This hollow body ends a drone's arm and joins two motors, two controllers and the arm's clamp. Datum: on the arm axis, midway between the centres of the two motor feet; x runs outward along the arm, z up.

- Motor feet bear at z ±58, with M8 screws at x ±14, y ±22 that run on into the clamp, and 4 mm dowels at y ±17.
- The clamp fills x -76 to 24 and bears at y ±37.45 and z ±54.95. M4 screws hold it from the sides at x -69, z ±46.
- Controllers sit at y ±66, with M4 screws at x -68 and 80, z ±37.7. Their backs, 139.5 x 63.5 mm around x 6, reach 8.3 mm inward. M3 screw heads stand 1.7 mm proud at x -55.5, -8 and 67.5, z ±37.6.
- An end cover at x 86 has four M3 screws on an 83 mm square.
- Arm screws with 8.5 mm heads enter from outside at x -32, -44 and -56, 37.4 degrees above and below horizontal.
- Motor leads enter from each foot, x 15 to 41.
- Thrust: 1,090 N above, 790 N below; tilting moment: 280 N m.
- 500 a year, outdoors.

Nearly everything that bolts on does so at the same place in the cross-section, so I extrude the body in 6061-T6 and mill the rest. Walls are 3 mm as extruded, roof and floor 3.6 mm; milling leaves 3 mm of roof and floor at the clamp, 2.4 mm of the sides along the ledge slots, and 2.5 mm at the sloping corners of the clamp's seat at the rear. Side rails make the wall 8 mm thick where the controllers' M4 threads go, and corner ribs take the cover's M3 threads and the clamp's side screws.

An extruded inside isn't accurate enough for the clamp. Roof, floor and ribs therefore carry 0.6 mm of stock, milled away to a 75 x 110 mm seat that leaves 0.05 mm a side. The front seat ends at x 24 and stops the clamp there.

The M8 screws squeeze the roof between foot and clamp, so thrust passes through the 3 mm wall without bending it much.

Side windows of 145.5 x 65 mm let the controllers' backs in. Slots and 8.8 mm bores along the ledges pass the arm screws with their heads. Windows in roof and floor pass the leads.

The part in CadQuery (millimetres):

```python
"""Mount."""

import math
import cadquery as cq

PITCH = {2.5: 0.45, 3: 0.5, 4: 0.7, 5: 0.8, 6: 1, 8: 1.25}
CLEAR = {2.5: 2.9, 3: 3.4, 4: 4.5, 5: 5.5, 6: 6.6, 8: 9}
CORE = {2.5: 2.05, 3: 2.5, 4: 3.3, 5: 4.2, 6: 5, 8: 6.8}
DOWEL_SLIP = 4.1
LEAD_IN = 0.5
PLATE_THREAD = 8
MOUNT_REAR, MOUNT_FRONT = -76, 86
MOUNT_Y, MOUNT_Z, ROOF_Y, LEDGE_Y, LEDGE_Z, MOUNT_WALL = 66, 58, 34, 47, 43, 3
RIB_Y, RIB_TOP, RAIL_Y, RAIL_Z = 37.5, 49.4, 58, 33.5  # corner ribs and side rails take the screws
SEAT_STOCK, FRONT_SEAT_R, REAR_SEAT_R, REAR_SEAT_L, SEAT_CORNER_EASE = 0.6, 9.7, 3.3, 16, 0.7  # the clamp's seats are milled in roof, floor and ribs
PLATE_SCREW = 41.5
ROOF_WINDOW_X, ROOF_WINDOW_Y, CENTRE_WINDOW_Y, CABLE_WINDOW_X, WINDOW_R = (44, 73), (16.5, 30), 11, 10, 2.5
LEDGE_SLOTS, LEDGE_SLOT_Y, LEDGE_SLANT = [(-63, -25), (-20, 27), (32, 73)], (48.9, 63.6), 5
SIDE_WINDOW, LID_HEAD_ROOM = (-64.5, 81, -32.5, 32.5, 6), (6.5, 3.5)
REAR_SCREW_X, REAR_SCREW_Z, REAR_SCREW_SEAT, REAR_COUNTERBORE = -69, 46, 42, 8
FOOT_SCREWS = [(x, y) for x in (-14, 14) for y in (-22, 22)]
FOOT_DOWELS = [(0, -17), (0, 17)]
CLAMP_FRONT = 24
CROSS_X = (-32, -44, -56)
CROSS_LEAN = 37.4
CROSS_ANGLES, ACCESS_D, ACCESS_R = (CROSS_LEAN, 180 - CROSS_LEAN, 180 + CROSS_LEAN, -CROSS_LEAN), 8.8, (55, 80)
ESC_X = 6
ESC_SCREW = (74, 37.7)
LID_SCREWS = [(x, y) for x in (-61.5, -14, 61.5) for y in (-37.6, 37.6)]


def four_ways(quarter):
    """A closed outline from its first quarter, listed anticlockwise."""
    top = quarter + [(-x, y) for x, y in quarter[::-1]]
    return top + [(-x, -y) for x, y in top]


def outline(points, radius=0):
    """A sketch through the points, with round corners if a radius is given."""
    sketch = cq.Sketch().polygon(points + points[:1])
    return sketch.vertices().fillet(radius).reset() if radius else sketch


def window(x0, x1, y0, y1, radius):
    return outline([(x0, y0), (x1, y0), (x1, y1), (x0, y1)], radius)


def centred(length, width, radius):
    return window(-length / 2, length / 2, -width / 2, width / 2, radius)


def drill_depth(size, depth):
    return depth + 3 * PITCH[size]


def along_arm(x):
    return cq.Workplane("YZ", origin=(x, 0, 0))


def side_holes(points, diameter, outer, depth):
    """Cutters in both sides, from y = outer inward, at points (x, z)."""
    right = cq.Workplane("XZ", origin=(0, -outer, 0)).pushPoints(points).circle(diameter / 2).extrude(-depth)
    return right.add(right.mirror("XZ")).combine()


def mount_outside():
    return four_ways([(MOUNT_Y, LEDGE_Z), (LEDGE_Y, LEDGE_Z), (ROOF_Y, MOUNT_Z)])


def mount_inside():
    """As extruded, with stock on roof, floor and ribs."""
    side, ledge, rib, roof = MOUNT_Y - MOUNT_WALL, LEDGE_Z - MOUNT_WALL, RIB_Y - SEAT_STOCK, MOUNT_Z - MOUNT_WALL - SEAT_STOCK
    return four_ways([(side, RAIL_Z), (RAIL_Y, RAIL_Z), (RAIL_Y, ledge), (LEDGE_Y + 1, ledge), (LEDGE_Y - 1.5, RIB_Y), (rib, RIB_Y), (rib, RIB_TOP + SEAT_CORNER_EASE), (ROOF_Y - 0.9, roof)])


def front_seat():
    """It takes the clamp's front legs, which stop on its end."""
    return centred(2 * RIB_Y, 2 * (MOUNT_Z - MOUNT_WALL), FRONT_SEAT_R)


def rear_seat(by=0):
    corner = [(RIB_Y, RIB_TOP + SEAT_CORNER_EASE), (ROOF_Y - SEAT_CORNER_EASE, MOUNT_Z - MOUNT_WALL)]
    return outline(grown(four_ways(corner), by), REAR_SEAT_R + by)


def roof_windows():
    near, far = ROOF_WINDOW_X
    sides = [window(x0, x1, y0, y1, WINDOW_R) for x0, x1 in ((near, far), (-far, -near)) for y0, y1 in (ROOF_WINDOW_Y, (-ROOF_WINDOW_Y[1], -ROOF_WINDOW_Y[0]))]
    return sides + [window(x0, x1, -CENTRE_WINDOW_Y, CENTRE_WINDOW_Y, WINDOW_R) for x0, x1 in ((CABLE_WINDOW_X, far), (-far, -near))]


def ledge_slots():
    inner, outer = LEDGE_SLOT_Y
    knee = inner + LEDGE_SLANT
    return [outline([(x, s * y) for x, y in ((x0, outer), (x0, knee), (x0 + LEDGE_SLANT, inner), (x1 - LEDGE_SLANT, inner), (x1, knee), (x1, outer))], WINDOW_R) for x0, x1 in LEDGE_SLOTS for s in (1, -1)]


def esc_screws():
    return [(sx * ESC_SCREW[0], sy * ESC_SCREW[1]) for sx in (-1, 1) for sy in (-1, 1)]


def plate_screws():
    return four_ways([(PLATE_SCREW, PLATE_SCREW)])


def rear_screws():
    return [(REAR_SCREW_X, sz * REAR_SCREW_Z) for sz in (-1, 1)]


def cross_plane(radius, angle):
    """A plane across the arm's radius at that angle, looking outward."""
    y, z = math.cos(math.radians(angle)), math.sin(math.radians(angle))
    return cq.Plane(origin=(0, radius * y, radius * z), xDir=(1, 0, 0), normal=(0, y, z))


def grown(points, by):
    """The anticlockwise outline moved out by that much, with its corners kept sharp."""
    normals = [cq.Vector(b[1] - a[1], a[0] - b[0], 0).normalized() for a, b in zip(points, points[1:] + points[:1])]
    moves = [(m + n) * (by / (1 + m.dot(n))) for m, n in zip(normals[-1:] + normals, normals)]
    return [(x + v.x, y + v.y) for (x, y), v in zip(points, moves)]


mount = along_arm(MOUNT_REAR).polyline(mount_outside()).close().extrude(MOUNT_FRONT - MOUNT_REAR)
mount = mount.cut(along_arm(MOUNT_REAR).polyline(mount_inside()).close().extrude(MOUNT_FRONT - MOUNT_REAR))
mount = mount.cut(along_arm(MOUNT_REAR).placeSketch(front_seat()).extrude(CLAMP_FRONT - MOUNT_REAR))
mount = mount.cut(along_arm(MOUNT_REAR).placeSketch(rear_seat()).extrude(REAR_SEAT_L))
mount = mount.cut(along_arm(MOUNT_REAR).placeSketch(rear_seat(LEAD_IN), rear_seat().moved(cq.Location((0, 0, LEAD_IN)))).loft(ruled=True))

for opening in roof_windows() + ledge_slots():
    mount = mount.cut(cq.Workplane("XY").placeSketch(opening).extrude(MOUNT_Z, both=True))
for angle in CROSS_ANGLES:
    access = cq.Workplane(cross_plane(ACCESS_R[1], angle)).pushPoints([(x, 0) for x in CROSS_X])
    mount = mount.cut(access.circle(ACCESS_D / 2).extrude(ACCESS_R[0] - ACCESS_R[1]))
mount = mount.cut(cq.Workplane("XZ").placeSketch(window(*SIDE_WINDOW)).extrude(MOUNT_Y, both=True))

mount = mount.cut(cq.Workplane("XY").pushPoints(FOOT_SCREWS).circle(CLEAR[8] / 2).extrude(MOUNT_Z, both=True))
mount = mount.cut(cq.Workplane("XY").pushPoints(FOOT_DOWELS).circle(DOWEL_SLIP / 2).extrude(MOUNT_Z, both=True))

mount = mount.cut(side_holes([(ESC_X + x, z) for x, z in esc_screws()], 4, MOUNT_Y, MOUNT_Y - RAIL_Y))
mount = mount.cut(side_holes([(ESC_X + x, z) for x, z in LID_SCREWS], LID_HEAD_ROOM[0], MOUNT_Y, LID_HEAD_ROOM[1]))
mount = mount.cut(side_holes(rear_screws(), REAR_COUNTERBORE, MOUNT_Y, MOUNT_Y - REAR_SCREW_SEAT))
mount = mount.cut(side_holes(rear_screws(), CLEAR[4], REAR_SCREW_SEAT, REAR_SCREW_SEAT - RIB_Y + SEAT_STOCK))

# blind threads, drilled three pitches deeper
mount = mount.cut(along_arm(MOUNT_FRONT).pushPoints(plate_screws()).circle(3 / 2).extrude(-PLATE_THREAD))
mount = mount.cut(along_arm(MOUNT_FRONT).pushPoints(plate_screws()).circle(CORE[3] / 2).extrude(-drill_depth(3, PLATE_THREAD)))

result = mount
```
